We need the right rear leg of a training chair's welded side frame. It stands between two 40 mm square tubes, one above the other: a base rail and a seat rail.

Take the top of the base rail as datum. The underside of the seat rail is 535 mm above it. The leg's head is centred 158.5 mm ahead of its foot, so it leans 16.5°. Both joints are welded all round.

A cross tie bolts to the leg's inner face with two M8 bolts. They sit 167 and 239 mm up the leg's centreline from the foot, and pass right through. Their heads are on the outside.

When someone sits on the chair's folded-down back, about 1.4 kN comes down through this leg. Indoor use, wiped with disinfectant. 600 a year.

The leg is 40 x 40 x 2 mm tube in S235, the same width as both rails, so the side faces line up for welding and for the tie. Both ends are sawn at 16.5°, which leaves 558 mm along the centreline.

The smallest section is at a tie bolt, with about 254 mm² left: 1,400 / 254 = 5.5 MPa in compression. Bending counts for more. The folded back reaches 570 mm behind the leg's head, and the chair's own weight lets someone sit out beyond its rear feet before it tips. So take half the weight of a 1,350 N sitter at the back's far end. If the leg took all of that moment, its section modulus of about 3,500 mm³ would give 675 x 570 / 3,500 = 110 MPa. With the compression that is some 115 MPa, half of S235's yield of 235 MPa. A 2 mm wall is ample, and still welds easily.

Each tie bolt has a 12.5 mm hole in the inner wall and a 9 mm hole in the outer. A 12 mm sleeve slips in from inside and stops against the outer wall, so tightening the bolt can't pull the tube flat.

Welding closes both ends. A 6 mm vent 14 mm from each end, on the inner face, lets hot gas out. The tie holes are drilled after welding, so that distortion doesn't shift them.

The part in FreeCAD (millimetres):

```python
"""Right rear leg, upright along z from the centre of its foot; -y is ahead, +x is inward.

In the side frame it leans 16.5 degrees ahead, which lays both sawn ends level.
"""

from math import cos, radians, tan
import FreeCAD as App
import Part
from FreeCAD import Vector

TUBE = 40
CORNER = 3
WALL = 2
VENT = 6
M8_CLEAR = 9
CRUSH_HOLE = 12.5
CAP = 46
BASE_Z = CAP / 2
RAIL_Z = 598
LEG_H = RAIL_Z - BASE_Z - TUBE
RAKE = 16.5
REAR_L = LEG_H / cos(radians(RAKE))
REAR_TIE_AT = 203
TIE_BOLTS = (-36, 36)
VENT_AT = 14
REAR_HOLES = [(z, VENT, 0) for z in (VENT_AT, REAR_L - VENT_AT)] + [(REAR_TIE_AT + z, CRUSH_HOLE, M8_CLEAR) for z in TIE_BOLTS]
RIGHT = -1


def rounded_bar(size, radius, start, end):
    """Square bar along z with its long edges rounded."""
    bar = Part.makeBox(size, size, end - start, Vector(-size / 2, -size / 2, start))
    return bar.makeFillet(radius, [e for e in bar.Edges if e.BoundBox.ZLength > 1])


def square_tube(size, start, end, holes=()):
    """Tube along z, drilled from its -y side."""
    bore = size - 2 * WALL
    tube = rounded_bar(size, CORNER, start, end)
    tube = tube.cut(rounded_bar(bore, CORNER - WALL, start, end))
    for z, near, far in holes:
        tube = tube.cut(Part.makeCylinder(near / 2, size, Vector(0, 0, z), Vector(0, -1, 0)))
        if far:
            tube = tube.cut(Part.makeCylinder(far / 2, size, Vector(0, 0, z), Vector(0, 1, 0)))
    return tube


side = RIGHT

# Side view of the leg between its two raked ends, wider than the tube
rise = TUBE * tan(radians(RAKE))
outline = Part.makePolygon([
    Vector(-TUBE, -TUBE, rise),
    Vector(-TUBE, TUBE, -rise),
    Vector(-TUBE, TUBE, REAR_L - rise),
    Vector(-TUBE, -TUBE, REAR_L + rise),
    Vector(-TUBE, -TUBE, rise),
])
raked = Part.Face(outline).extrude(Vector(2 * TUBE, 0, 0))

leg = square_tube(TUBE, -TUBE, REAR_L + TUBE, REAR_HOLES)
leg = leg.rotated(Vector(0, 0, 0), Vector(0, 0, 1), -side * 90).common(raked)

result = leg
Part.show(result)
```
